The wrist cables of a robot wear out first, so they plug in at the tail of the elbow. A holder is needed there for four round bulkhead sockets.

Datum: a level face looking down, and the front one of two M6 threads in it; the second is 51 mm behind. All in mm.

- Sockets face forward, with their shoulders 19 ahead of the datum screw.
- Three M20 sockets: 46 to the side and 87 up, 46 and 45 up, 6 and 87 up. One M16 socket: 6 and 45 up.
- Coupling nuts are up to 29 across and turned by hand.
- A casting wall stands beyond the screws on the other side, 21 from the front one and 13 from the rear one.
- The level face ends 11 ahead of the datum screw, and 12 from the screws on the sockets' side.
- Plugs are pulled with about 100 N.
- Screws are driven from below. 1,500 a year.

The sockets want an upright wall and the threads a level foot, so one strip of 3 mm mild steel with a single fold does both. Laser cutting places the socket holes and the outline in one go, with no tool to pay for.

The wall is 84 wide and rises 109 above the mounting face. Its holes are 20.5 and 16.5, half a millimetre over the threads. With 40 mm between columns, 29 mm coupling nuts leave 11 between them, which is tight but workable for fingers.

The foot lies under the mounting face and narrows to a 23 mm tongue that reaches the rear screw. With two screws 51 apart in line with the pull, tugging on a plug can't twist the plate. Its outer edge follows the casting's wall, about 6 mm off it at the front screw and 3 at the rear one.

The model, in build123d:

```python
"""Plug plate. The origin is the middle of the elbow's axis, with -y forward and +z up; the brief's datum, the level face at the front screw, lies at (-70, 444, -77)."""

import math
from collections import namedtuple
from build123d import *

X, Y, Z = Vector(1, 0, 0), Vector(0, 1, 0), Vector(0, 0, 1)  # the robot faces -y; +x is its left
LEAD_IN = 1  # chamfer of seats and spigots
DRILL_POINT = 140
CLEAR = {4: 4.5, 5: 5.5, 6: 6.6, 8: 9, 10: 11, 12: 13.5, 16: 17.5, 20: 22}
SHEET = 3  # covers and brackets
Plug = namedtuple("Plug", "socket body rise spout")  # angled round plugs with a coupling nut
SMALL_PLUG = Plug(16, 21, 26, 26)
Socket = namedtuple("Socket", "barrel thread flats plug")  # round bulkhead sockets, each with its lock nut and a straight plug of this length
LARGE_SOCKET, SMALL_SOCKET = Socket(23, 20, 26, 64), Socket(SMALL_PLUG.socket, 16, 20, 38)
HOUSING_BOTTOM = -80
PLUG_PLATE, PLUG_PLATE_Y = (-86, -2, 32), 425  # from x, to x, top; the wrist's harness plugs in here
PLUG_PLATE_SCREWS = [(-70, y, HOUSING_BOTTOM) for y in (444, 495)]
TAIL_SOCKETS = {"tail J5": ("Power socket", -24, 10), "tail J6": ("Power socket", -24, -32), "tail signal": ("Signal socket", -64, 10), "tail tool": ("Tool socket", -64, -32)}  # x, z
SOCKETS = {"Power socket": LARGE_SOCKET, "Signal socket": LARGE_SOCKET, "Tool socket": SMALL_SOCKET}


def facing(at, way):
    """The plane through a point whose normal is way."""
    return Plane(at, x_dir=Y if abs(Vector(way).X) > 0.99 else X - Vector(way) * Vector(way).X, z_dir=way)


def outline(points):
    """A face through (u, v) or (u, v, corner radius)."""
    area = sum(a[0] * b[1] - a[1] * b[0] for a, b in zip(points, [*points[1:], points[0]]))
    with BuildSketch() as sketch:
        Polygon(*[p[:2] for p in (points if area > 0 else points[::-1])], align=None)
        for u, v, radius in [p for p in points if len(p) == 3]:
            fillet(sketch.vertices().sort_by_distance((u, v, 0))[0], radius)
    return sketch.face()


def oblong(u0, u1, v0, v1, radius=0):
    return [(u, v, radius) if radius else (u, v) for u, v in ((u0, v0), (u1, v0), (u1, v1), (u0, v1))]


def slab(axis, start, end, points, edge=0):
    """An outline, drawn in (y, z), (x, z) or (x, y), extruded along "x", "y" or "z"; edge rounds its two rims."""
    low, high = sorted((start, end))
    plane = {"x": Plane.YZ.offset(low), "y": Plane.XZ.offset(-high), "z": Plane.XY.offset(low)}[axis]
    face = plane * outline(points)
    with BuildPart() as part:
        extrude(face, high - low, dir=plane.z_dir)
        if edge:
            rims = part.edges().group_by(Axis(plane.origin, plane.z_dir))
            fillet(rims[0] + rims[-1], edge)
    return part.part


def turned(profile, at=(0, 0, 0), way=Z):
    """An outline in (radius, length) revolved about an axis."""
    face = Plane.XZ * outline(profile)
    with BuildPart() as part:
        revolve(face, Axis.Z)
    return part.part if (at, way) == ((0, 0, 0), Z) else facing(at, way) * part.part


Cut = namedtuple("Cut", "kind name way at d depth other lead", defaults=(0, False))


def drill(name, way, at, d, depth, lead=False):
    return Cut("drill", name, Vector(way), [Vector(p) for p in at], d, depth, lead=lead)


def cutter(cut):
    """The metal that one cut takes away, about the origin."""
    r, h, lead = cut.d / 2, cut.depth, LEAD_IN
    point = lambda radius: radius / math.tan(math.radians(DRILL_POINT / 2))
    if cut.kind == "drill":
        return turned([(0, 0), *([(r + lead, 0), (r, -lead)] if cut.lead else [(r, 0)]), (r, -h), (0, -h - point(r))])
    if cut.kind == "tap":
        core, deep = r - cut.other / 2, h + 2 * cut.other
        return turned([(0, 0), (r, 0), (r, -h), (core, -h), (core, -deep), (0, -deep - point(core))])
    if cut.kind in ("seat", "back face", "back spot"):
        return turned([(0, 0), (r, 0), *([(r, h - lead), (r + lead, h)] if cut.lead else [(r, h)]), (0, h)])
    if cut.kind == "spigot":
        return turned([(r, 0), (cut.other / 2, 0), (cut.other / 2, h), *([(r - lead, h), (r, h - lead)] if cut.lead else [(r, h)])])
    return slab("z", 0, h, oblong(-r, r, -cut.other / 2, cut.other / 2, 10))


def machine(cuts):
    """Cuts the holes, seats and faces of a list into the part that is being built."""
    tools = [facing(p, cut.way) * tool for cut in cuts for tool in [cutter(cut)] for p in cut.at]
    if tools:
        add(tools, mode=Mode.SUBTRACT)


def plate(thickness, shape, holes=(), windows=()):
    """A flat blank: an outline or a diameter, holes as (diameter, centres), and windows as outlines."""
    with BuildPart() as part:
        with BuildSketch():
            add(outline(shape)) if isinstance(shape, list) else Circle(shape / 2)
            for diameter, points in holes:
                with Locations(*[tuple(p)[:2] for p in points]):
                    Circle(diameter / 2, mode=Mode.SUBTRACT)
            for window in windows:
                add(outline(window), mode=Mode.SUBTRACT)
        extrude(amount=thickness)
    return part.part


def angle_section(corner, first, second):
    """A right-angle bend in sheet: its outer corner, and where the two legs end along u and v."""
    (u, v), su, sv = corner, math.copysign(SHEET, first - corner[0]), math.copysign(SHEET, second - corner[1])
    return [(first, v), (u, v, 2 * SHEET), (u, second), (u + su, second), (u + su, v + sv, SHEET), (first, v + sv)]


PLUG_HEEL = PLUG_PLATE_Y + 10
PLUG_FOOT = [(PLUG_PLATE[1], PLUG_PLATE_Y + 22, 4), (-56, PLUG_PLATE_Y + 34, 10), (-56, PLUG_PLATE_Y + 82, 6), (-79, PLUG_PLATE_Y + 82, 6), (PLUG_PLATE[0], PLUG_HEEL)]
PLUG_HOLES = [(SOCKETS[piece].thread + 0.5, x, z) for piece, x, z in TAIL_SOCKETS.values()]

x0, x1, top = PLUG_PLATE
with BuildPart() as bulkhead:
    add(slab("x", x0, x1, angle_section((PLUG_PLATE_Y, HOUSING_BOTTOM), PLUG_HEEL, top)))
    add(Pos(0, 0, HOUSING_BOTTOM) * plate(SHEET, [(x1, PLUG_HEEL), *PLUG_FOOT], [(CLEAR[6], PLUG_PLATE_SCREWS)]))
    machine([drill("socket", -Y, [(x, PLUG_PLATE_Y, z)], d, SHEET) for d, x, z in PLUG_HOLES])

result = bulkhead.part
```
